- The pitching block of a small robot's wrist, in which a mitre pair turns the drive round a corner to the tool.
- Datum: wrist centre; y along the pitch axis, -z toward the tool.
- It swings ±120° between cheeks 48 mm apart. Straight behind the pitch axis, from 34 mm on, that gap narrows to 45 mm.
- Pitch reducer: output face at y = -15.5, 24 mm pilot, six M3 on 12.5 mm, peak 11 N m. Its 40 mm body reaches in to y = -18.5.
- Bearing hub at y = 23: 22 mm pilot, four M3 on 28.5 mm.
- To zero the pitch axis, a 3 mm pin through the left cheek, at +y, enters the block at x = 0, z = 28.5.
- Tool side at z = -37: a collar with a 57 mm pilot, 7 mm long, and four M3 at x = ±16.5, y = ±18.5. A 40 mm reducer body reaches in to z = -34, and its 21.9 mm nose to z = -17.
- Mitre gears: 20.3 mm across their tips, on y and -z. They need grease that can be renewed and stays in.
- The tool wires pass through both gears, and turn the corner in a plastic elbow. Its body is 21.7 mm across, lies along y from -8 to 6, and is cut flat at z = -6.
- 1,200 a year, indoors.

The gears need a small closed grease room, while the block round it should be light. I cast it in A356 with a boss round the gears and a dry hollow about that boss, then mill it from four sides.

Two crossing bores of 22 mm, one along each gear's axis, form the grease room. They leave about 0.8 mm round the teeth, and the wire elbow takes up the room behind the gears, so little grease fills it. The hub and the reducer's nose close its two mouths. Under the elbow's back edge it opens into the pocket for the web's screws, which is a dead end: the web is solid, and the screw heads, drawn tight on it, shut their holes. Two M4 ports lead in from one side: grease enters by one and drives the old out by the other.

The block is 46 mm wide, 1 mm clear of each cheek, and its round back has a radius of 33.5 mm.

The pitch reducer drives a web 3.5 mm thick. At 11 N m each of its six screws holds 11 / (0.00625 × 6) = 290 N.

The part in CadQuery (millimetres):

```python
"""Wrist."""

import math
import cadquery as cq

X, Y, Z = cq.Vector(1, 0, 0), cq.Vector(0, 1, 0), cq.Vector(0, 0, 1)
DRAFT = 1.2
STOCK = 2
LEAD_IN = 0.5
SLIP = 0.03
PITCH = {3: 0.5, 4: 0.7}
MARK = (1.5, 0.5)


def ring(pcd, count, start=0):
    """Points evenly round a pitch circle."""
    turns = [math.radians(start + 360 * k / count) for k in range(count)]
    return [(pcd / 2 * math.cos(a), pcd / 2 * math.sin(a)) for a in turns]


def corners(a, b):
    return [(a, b), (-a, b), (-a, -b), (a, -b)]


REDUCERS = {
    5: dict(body=40, front=14.5, out=24, out_holes=ring(12.5, 6)),
    6: dict(body=40),
}
FORE_HALF = 30
ZERO_PIN_R = 28.5  # a 3 mm pin through the left cheek finds the wrist when the flange faces down
WRIST_HALF, WRIST_R, WRIST_FOOT, WRIST_NECK, HUB_PILOT, HUB_HOLES = 23, 33, 37, 60, 22, ring(28.5, 4, 45)
COLLAR_PILOT = (57, 7)
COLLAR_HOLES = corners(16.5, 18.5)
J5_FACE = REDUCERS[5]["front"] - FORE_HALF
J6_NOSE = (21.9, 17)
GEAR_BOSS, GREASE_PORTS = [(0, 0, 17), (-11, -18, 4), (11, -18, 4)], [(-30.5, y, -8.5) for y in (8.5, -8.5)]
GUIDE_BEND = 6
WIRE_ELBOW_BACK = 8
WRIST_WEB = 3.5
WRIST_HOLES = {  # kind, d, depth, along, spots
    "mouth": ("room", REDUCERS[5]["body"] + 2, WRIST_HALF + J5_FACE - 2, Y, [(0, -WRIST_HALF, 0)]),
    "pilot": ("seat", REDUCERS[5]["out"], 2, Y, [(0, J5_FACE - 2, 0)]),
    "output": ("drill", 3.4, 5, Y, [(x, J5_FACE, z) for x, z in REDUCERS[5]["out_holes"]]),
    "hub seat": ("seat", HUB_PILOT, WRIST_HALF + WIRE_ELBOW_BACK, -Y, [(0, WRIST_HALF, 0)]),
    "heads": ("room", 19, -J5_FACE - WRIST_WEB - WIRE_ELBOW_BACK, -Y, [(0, -WIRE_ELBOW_BACK, 0)]),
    "gear room": ("room", J6_NOSE[0] + 0.2, 16, Z, [(0, 0, -GUIDE_BEND - 16)]),
    "zero pin": ("ream", 3, 3.5, -Y, [(0, WRIST_HALF, ZERO_PIN_R)]),
    "plug seats": ("room", 9, 0, X, GREASE_PORTS),
    "grease way": ("drill", 3.3, 27, X, GREASE_PORTS),
    "grease": ("tap", 4, 8, X, GREASE_PORTS),
    "zero mark": ("drill", *MARK, X, [(-WRIST_R - 0.5, 0, 0)]),
    "hub": ("tap", 3, 8, -Y, [(x, WRIST_HALF, z) for x, z in HUB_HOLES]),
    "reducer room": ("room", REDUCERS[6]["body"] + 0.5, 4, Z, [(0, 0, -WRIST_FOOT)]),
    "collar": ("tap", 3, 7.5, Z, [(x, y, -WRIST_FOOT) for x, y in COLLAR_HOLES]),
}
TOOL_D = 70


def tangents(circles):
    """A taut line, anticlockwise round circles (x, y, r). Gives start, middle and end of each arc."""
    pairs = zip(circles, circles[1:] + circles[:1])
    normals = [math.atan2(b[1] - a[1], b[0] - a[0]) - math.acos((a[2] - b[2]) / math.dist(a[:2], b[:2])) for a, b in pairs]
    arcs = []
    for k, (x, y, r) in enumerate(circles):
        sweep = (normals[k] - normals[k - 1]) % math.tau
        turns = [normals[k - 1] + sweep * part for part in (0, 0.5, 1)]
        arcs.append([(x + r * math.cos(a), y + r * math.sin(a)) for a in turns])
    return arcs


def outline(plane, circles):
    arcs = tangents(circles)
    wire = plane.moveTo(*arcs[-1][2])
    for start, middle, end in arcs:
        wire = wire.lineTo(*start).threePointArc(middle, end)
    return wire.close()


def slope(depth, angle=DRAFT):
    return depth * math.tan(math.radians(angle))


def turned(profile):
    """A solid of revolution about z from its corners (diameter, z)."""
    return cq.Workplane("XZ").polyline([(d / 2, z) for d, z in profile]).close().revolve(360, (0, 0), (0, 1))


def drilled_depth(kind, d, depth):
    """How deep the drill's full diameter goes under a thread or a reamed hole."""
    return depth + {"tap": 2 * PITCH.get(d, 0), "ream": 1}.get(kind, 0)


def drill_size(kind, d):
    return {"tap": round(d - PITCH.get(d, 0) + 0.01, 1), "ream": round(d - 0.2, 1)}.get(kind, d)


def machine(body, rows):
    """Cuts rows of holes into the body."""
    for kind, d, depth, along, spots in rows:
        core, deep = drill_size(kind, d), drilled_depth(kind, d, depth)
        if kind == "seat":
            profile = [(d + 2 * LEAD_IN + 1.2, 0.6), (d, -LEAD_IN), (d, -deep), (0, -deep)]
        elif kind == "room":
            profile = [(d, STOCK + 1), (d, -deep), (0, -deep)]
        else:
            step = [(d, -depth), (core, -depth)] if core < d else []
            profile = [(d, 1), *step, (core, -deep), (0, -deep - slope(core / 2, 31))]
        cutter = turned([(0, profile[0][1]), *profile]).val()
        x_dir = Y if abs(along.x) > 0.9 else X
        for at in spots:
            place = cq.Location(cq.Plane(origin=at, xDir=x_dir, normal=-along))
            body = body.cut(cq.Workplane(obj=cutter.moved(place)))
    return body


def wrist_skin():
    neck = (
        cq.Workplane("XY", origin=(0, 0, -WRIST_FOOT))
        .circle(WRIST_NECK / 2)
        .extrude(WRIST_FOOT)
        .intersect(cq.Workplane("XY").box(100, 2 * WRIST_HALF, 100))
    )
    r = WRIST_R + 0.5
    end_r = r - slope(WRIST_HALF)
    barrel = (
        cq.Workplane("XY")
        .polyline([(0, -WRIST_HALF), (end_r, -WRIST_HALF), (r, 0), (end_r, WRIST_HALF), (0, WRIST_HALF)])
        .close()
        .revolve(360, (0, 0), (0, 1))
    )
    return barrel.union(neck)


def wrist_casting():
    # a dry hollow round the mitre gears' boss
    room = (
        outline(cq.Workplane("XZ", origin=(0, 14, 0)), [(0, 0, 27), (-11, -26, 6), (11, -26, 6)])
        .extrude(26)
        .faces("|Y")
        .edges()
        .fillet(3)
    )
    room = room.union(cq.Workplane("XY", origin=(0, 0, -27)).circle(REDUCERS[6]["body"] / 2 - STOCK).extrude(-40))
    room = room.cut(outline(cq.Workplane("XZ"), GEAR_BOSS).extrude(WRIST_HALF, both=True))
    for x, y, z in GREASE_PORTS:  # a rib for each
        room = room.cut(cq.Workplane("XY").box(20, 16, 9).translate((x + 10, y + math.copysign(4, y), z)))
    return wrist_skin().cut(room)


part = wrist_casting()
part = part.cut(
    cq.Workplane("XY", origin=(0, 0, -WRIST_FOOT))
    .circle(TOOL_D / 2)
    .circle(COLLAR_PILOT[0] / 2 - SLIP)
    .extrude(COLLAR_PILOT[1] + LEAD_IN)
)
result = machine(part, WRIST_HOLES.values())
```
